Each digit of an air-driven glove starts from a small block on the back of the hand. Design its lower half: five per glove, 25,000 a year.

Origin: middle of the sole, x toward the fingers. It stands on flat 2 mm cloth and must pass 15 N along x into it. The upper half meets it at z = 8, with an outline of 20 x 16 mm.

At z = 8, a bellows neck of 9.8 mm enters in front, with an 11.4 mm bead just inside; a 5.5 mm tube enters behind. The bellows' folds, 16 mm across, start right at the front face. The air fitting inside reaches down to z = 2.

The upper half has two springy hooks at x = 0, 2.9 mm wide and 1.05 mm thick at their ends, with inner faces at y = ±4.9. Their barbs point inward by 0.5 mm, with their catching face at z = 0.9. It is pressed on by hand.

At 25,000 a year, ABS from a simple two-plate tool fits, so every feature must draw up or down.

The walls are 1.15 mm and the floor is 1.9. A 9.9 mm half-round notch in front holds the neck with the bead behind it; a 5.5 mm notch behind holds the tube.

The seat is sewn on. In front, two ears of 1 mm reach 3.6 mm out under the bellows. They sit at y = ±6.1, where its round folds have risen clear of the cloth. At the rear, two holes in the floor are joined by a groove, so the thread lies below the surface.

For the hooks, the floor has two windows whose inner edges lie at y = ±4.85, giving the barbs 0.45 mm to hold. The floor is relieved from below to z = 1, so the barbs catch inside the sole. Two ramps of 30° above these edges spread the hooks as the cover goes on.

The part in build123d (millimetres):

```python
"""Base seat."""

from functools import cache
from math import radians, tan
from build123d import *

DRAFT = 1
BRANCH_TUBE = (3.5, 5.5)
BLOCK_WIDE = 16
BLOCK_LONG = {"base": 20, "middle": 16, "tip": 11}
BLOCK_WALL = 1.15
BLOCK_FLOOR = 1.9
BLOCK_CORNER = 1.5
AXIS = 8
SLOT_Y = 4.65
SLOT_WIDE = 1.55
HOOK_Y = 4.9
HOOK_WIDE = 3.2
CATCH = 0.9
HOOK_PLAY = 0.1
HOOK_X = {"base": 0, "middle": 0, "tip": 1.7}
LEDGE_Y, HOOK_WINDOW = HOOK_Y - 0.05, 1.8  # the edge of a seat's floor that a barb catches under, and the window beside it
RAMP_WIDE, RAMP_FOOT, RAMP_REACH, RAMP_ANGLE = 2.4, 1.4, 0.6, 30  # a ramp on each ledge leads the barb in
NECK_GRIP = 9.9
STITCH_D, STITCH_INSET, STITCH_SPAN, THREAD_GROOVE = 1.4, 2.6, 4, 0.7
SEAT_EAR, SEAT_EAR_Y, SEAT_DRAFT = (3.6, 3.8, 1), 6.1, 0.6  # the ears lie under the bellows
NOTCHES = {"base": (BRANCH_TUBE[1], NECK_GRIP), "middle": (NECK_GRIP, NECK_GRIP), "tip": (NECK_GRIP, 0)}  # in a block's rear and front wall
UP = (Align.CENTER, Align.CENTER, Align.MIN)


def block_half(kind, way, inset=0.0, skin=0.0):
    """Half of a block from its joint at the bellows' axis, or the room in that: way 1 is the cover, -1 the seat, which is widest at its sole."""
    with BuildPart() as part:
        with BuildSketch(Plane.XY.offset(AXIS)):
            RectangleRounded(BLOCK_LONG[kind] - 2 * inset, BLOCK_WIDE - 2 * inset, max(BLOCK_CORNER - inset, 0.5))
        extrude(amount=way * (AXIS - skin), taper=DRAFT if inset or way > 0 else -SEAT_DRAFT)
    return part.part


def neck_notches(kind):
    """The round notches that close round the bellows' necks with 0.1 of play, and the small one that holds a base block's tube."""
    with BuildPart() as part:
        for end, d in zip((-1, 1), NOTCHES[kind]):
            if d:
                with Locations(Pos(end * BLOCK_LONG[kind] / 2, 0, AXIS) * Rot(Y=90)):
                    Cylinder(d / 2, 3 * BLOCK_WALL)
    return part.part


@cache
def make_block_seat(kind):
    """Sewn to the flat cloth by two ears under each bellows, and like a button where none leaves it. The cover's hooks catch under its floor."""
    half, (reach, wide, thick) = BLOCK_LONG[kind] / 2, SEAT_EAR
    with BuildPart() as part:
        add(block_half(kind, -1))
        for end, notch in zip((-1, 1), NOTCHES[kind]):
            if notch == NECK_GRIP:
                with BuildSketch():
                    for y in (-SEAT_EAR_Y, SEAT_EAR_Y):
                        eye = (end * (half + reach - wide / 2), y)
                        SlotCenterPoint((end * half, y), eye, wide)
                        with Locations(eye):
                            Circle(STITCH_D / 2, mode=Mode.SUBTRACT)
                extrude(amount=thick)
        add([block_half(kind, -1, BLOCK_WALL, BLOCK_FLOOR), neck_notches(kind)], mode=Mode.SUBTRACT)
        for end, notch in zip((-1, 1), NOTCHES[kind]):
            if notch != NECK_GRIP:  # the thread lies in a groove between its two holes
                with BuildSketch(Plane.XY.offset(BLOCK_FLOOR)):
                    with Locations((end * (half - STITCH_INSET), 0)):
                        SlotCenterToCenter(STITCH_SPAN, STITCH_D + 0.4, rotation=90)
                extrude(amount=-THREAD_GROOVE, mode=Mode.SUBTRACT)
                with Locations(*[(end * (half - STITCH_INSET), side * STITCH_SPAN / 2) for side in (-1, 1)]):
                    Cylinder(STITCH_D / 2, BLOCK_FLOOR, align=UP, mode=Mode.SUBTRACT)
        with Locations((HOOK_X[kind], 0)):
            with GridLocations(0, 2 * LEDGE_Y + HOOK_WINDOW, 1, 2):
                Box(HOOK_WIDE + 0.6, HOOK_WINDOW, BLOCK_FLOOR, align=UP, mode=Mode.SUBTRACT)
            with GridLocations(0, 2 * SLOT_Y, 1, 2):
                Box(HOOK_WIDE + 0.6, SLOT_WIDE, CATCH + HOOK_PLAY, align=UP, mode=Mode.SUBTRACT)
        # Two ramps spread the hooks as the cover is pressed on
        with BuildSketch(Plane.YZ.offset(HOOK_X[kind])):
            back, top = LEDGE_Y - RAMP_FOOT, BLOCK_FLOOR + RAMP_REACH / tan(radians(RAMP_ANGLE))
            Polygon((back, BLOCK_FLOOR), (LEDGE_Y, BLOCK_FLOOR), (LEDGE_Y - RAMP_REACH, top), (back, top), align=None)
            mirror(about=Plane.YZ)
        extrude(amount=RAMP_WIDE / 2, both=True)
    return part.part


result = make_block_seat('base')
```
